Two of these legs hold up the front of a drone launcher, and each swings 92° to fold along the rail. The leg turns on a 12 mm shoulder screw that leaves 25.1 mm for it between a plastic pad and a washer. The pivot is 678 mm above the ground, and the spread leg runs down at 32.4° from vertical. An 8 mm dowel, its near side 12.55 mm from the pivot's centre measured square to the leg, stops it at both ends of the swing. Above the pivot, pad and lock bar bear on the leg up to 30 mm from the centre. A domed foot of 11 mm radius has its centre 4 mm beyond the lower end. At rest each foot carries up to 85 N, 395 mm outboard and 152 mm forward of the pivot, on ground that may be slippery. We need 240 a year.

The screw and the dowel both ask for a leg 25 mm wide with flat sides, so I take 25 mm square tube. At exactly 25 mm it leaves 0.1 mm along the screw and 0.05 mm at the dowel. Stock tube can be 0.2 mm or more over size and would then jam under the screw, so only tube that gauges 25.05 mm or less across may be used.

Length follows from the height: (678 − 11) / cos 32.4° − 4 = 786 mm below the pivot, plus a 30 mm heel for the pad and lock.

On slippery ground the foot load bends the leg outward with 85 N × 395 mm = 34 N m and forward with 85 N × 152 mm = 13 N m. The weakest section is at the pivot, where a 12.2 mm hole pierces both outer walls. With a 2 mm wall about 790 mm³ of section modulus remains for the first and 1250 mm³ for the second, so the stress at a corner is 43 + 10 = 53 MPa, low for 6063-T6; the jolts of launching are to be tested. The leg is sawn, drilled once through both walls and anodised. It has no other features.

The model, in FreeCAD:

```python
"""Leg. The origin is the pivot's centre; z runs down the leg and y along the pivot."""

import math
import FreeCAD as App
import Part
from FreeCAD import Vector

SLOPE = 10.5
HEAD_Z = 813
LEG = 25
LEG_WALL = 2
LEG_PIVOT = (12.5, 43, -135)
LEG_SPLAY = 30
LEG_LEAN = 2
LEG_HEEL = 30
FOOT_R = 11
LEG_BORE = 12.2
Y = Vector(0, 1, 0)


def sin(degrees):
    return math.sin(math.radians(degrees))


def cos(degrees):
    return math.cos(math.radians(degrees))


RAIL = App.Placement(Vector(0, 0, HEAD_Z), App.Rotation(Y, SLOPE))

down = Vector(-sin(LEG_LEAN), sin(LEG_SPLAY) * cos(LEG_LEAN), -cos(LEG_SPLAY) * cos(LEG_LEAN))
LEG_L = RAIL.multVec(Vector(*LEG_PIVOT)).z - FOOT_R
LEG_L = LEG_L / -RAIL.Rotation.multVec(down).z - 4  # from the pivot to the tube's lower end

length = LEG_HEEL + LEG_L
inner = LEG - 2 * LEG_WALL

leg = Part.makeBox(LEG, LEG, length, Vector(-LEG / 2, -LEG / 2, -LEG_HEEL))
leg = leg.makeFillet(1, [e for e in leg.Edges if e.BoundBox.ZLength > length / 2])
leg = leg.cut(Part.makeBox(inner, inner, length + 2, Vector(-inner / 2, -inner / 2, -LEG_HEEL - 1)))
leg = leg.cut(Part.makeCylinder(LEG_BORE / 2, 2 * LEG, Vector(0, -LEG, 0), Y))

result = leg
Part.show(result)
```
